Top of the steel column in a serving robot. A square shoulder bar, carrying both arms and the tray, rests across it and must come off for repair and go back square.

Datum: the middle of the bar's underside. The bar is 31.75 mm square with 3 mm corners and runs left to right. Two M8 bolts come down through it, 27 mm either side of the middle. Two 6 mm dowels stand up into it, 42 mm either side. The column below is a 38.1 x 63.5 x 1.5 mm tube, long side fore and aft, centred 15.9 mm ahead of the datum.

The tray tries to roll the bar forward with up to 90 N m. There is no access from below. Quantity: 150 a year.

The bar rolls about the front edge of its flat underside, only 12.9 mm ahead of the bolts. So 90 N m pulls them with 90/0.0129 = 7.0 kN, or 3.5 kN each. With no access for nuts, the plate itself needs thread: at 9.53 mm it has room for a full diameter of M8 thread.

It is laser-cut from S235 and welded on the column. Threads and dowel holes are made after welding, so that heat cannot shift them.

The plate measures 102 x 74 mm and is centred on the column, not on the bar. That leaves a ledge of about 5 mm for the weld at front and back. At the sides it reaches out 32 mm, because bolts and dowels must lie outside the tube's walls.

The dowel holes are reamed to 5.98 mm, so the pins stay in the plate when the bar is lifted off.

CAD program (build123d, mm):

```python
"""Column head. z = 0 is the plate's underside, on the column; the brief's datum lies straight above the origin, on the plate's top at z = 9.53. Ahead is -y."""

from build123d import *

DOWEL_PRESS = 0.02
COLUMN = (38.1, 63.5)
BAR = 31.75
COLUMN_BACK = BAR / 2
COLUMN_Y = COLUMN_BACK - COLUMN[1] / 2
CROWN, CROWN_T, CROWN_BOLT_X, CROWN_DOWEL_X = (102, 74), 9.53, 27, 42
DOWEL_D = 6

with BuildPart() as head:
    with BuildSketch():
        with Locations((0, COLUMN_Y)):
            RectangleRounded(*CROWN, 6)
        with Locations((CROWN_BOLT_X, 0), (-CROWN_BOLT_X, 0)):
            Circle(8 / 2, mode=Mode.SUBTRACT)  # M8
        with Locations((CROWN_DOWEL_X, 0), (-CROWN_DOWEL_X, 0)):
            Circle((DOWEL_D - DOWEL_PRESS) / 2, mode=Mode.SUBTRACT)
    extrude(amount=CROWN_T)

result = head.part
```
